- Clamps the outer rings of two paired ball bearings in the housing of a ball screw, so that the screw can't shift lengthways.
- Datum: the screw's axis, at the outer face of the bearing pair.
- Outer rings are 26 mm in diameter. The inner rings, 15.1 mm, and a lock nut turn with the screw. The nut has a 14.5 mm collar up to 5.5 mm out, then a 16 mm hexagon.
- The housing's face lies 0.6 mm behind the datum, so the pair is clamped even if it is 0.5 mm under width. It has four M3 threads, 15.5 mm to each side and 11 mm above and below the axis.
- A moving plate passes 18 mm above the axis; a channel floor lies 22 mm below, and its walls 32 mm to the sides.
- A shaft coupling starts 12 mm out.
- Axial force: 1,130 N at most, either way.
- Dry and lightly oiled; 720 a year.

The cap must press on the outer rings and touch nothing that turns. A 21 mm bore does this: it covers 2.5 mm of the ring all round and clears the lock nut's 14.5 mm collar by 3.25 mm. The hexagon turns outside the cap.

The plate is 40 × 31 mm, which takes in the four screws and stays under the moving plate. Its weakest section runs through the bore, where 10 mm of width is left. Half of 1,130 N acts there on a lever of about 8 mm, so 5 mm of thickness gives 565 × 8 / (10 × 5² / 6) = 108 MPa, under half the yield of S235. At 3 mm it would be 300 MPa, and yield. Tightened to 400 N each, the screws alone bend it to 154 MPa.

A flat plate needs no machined register, as the bearings sit in the housing. I laser cut the outline, drill four 3.4 mm holes and blacken it.

The part in CadQuery (millimetres):

```python
"""Bearing cap."""

import cadquery as cq

CAP_W = 40
CAP_H = 31
CAP_T = 5
CAP_BORE = 21
SIDES = (-1, 1)
CLEAR = {3: 3.4, 4: 4.5, 5: 5.5, 6: 6.6, 8: 9, 12: 13.5}


def corners(a, b, *z):
    """The four corners of an a x b rectangle about the origin."""
    return [(i * a / 2, j * b / 2, *z) for i in SIDES for j in SIDES]


CAP_HOLES = corners(31, 22)

result = (
    cq.Workplane("YZ")
    .rect(CAP_W, CAP_H)
    .extrude(CAP_T)
    .edges("|X")
    .fillet(4)
    .cut(cq.Workplane("YZ").circle(CAP_BORE / 2).extrude(CAP_T))
    .cut(cq.Workplane("YZ").pushPoints(CAP_HOLES).circle(CLEAR[3] / 2).extrude(CAP_T))
)
```
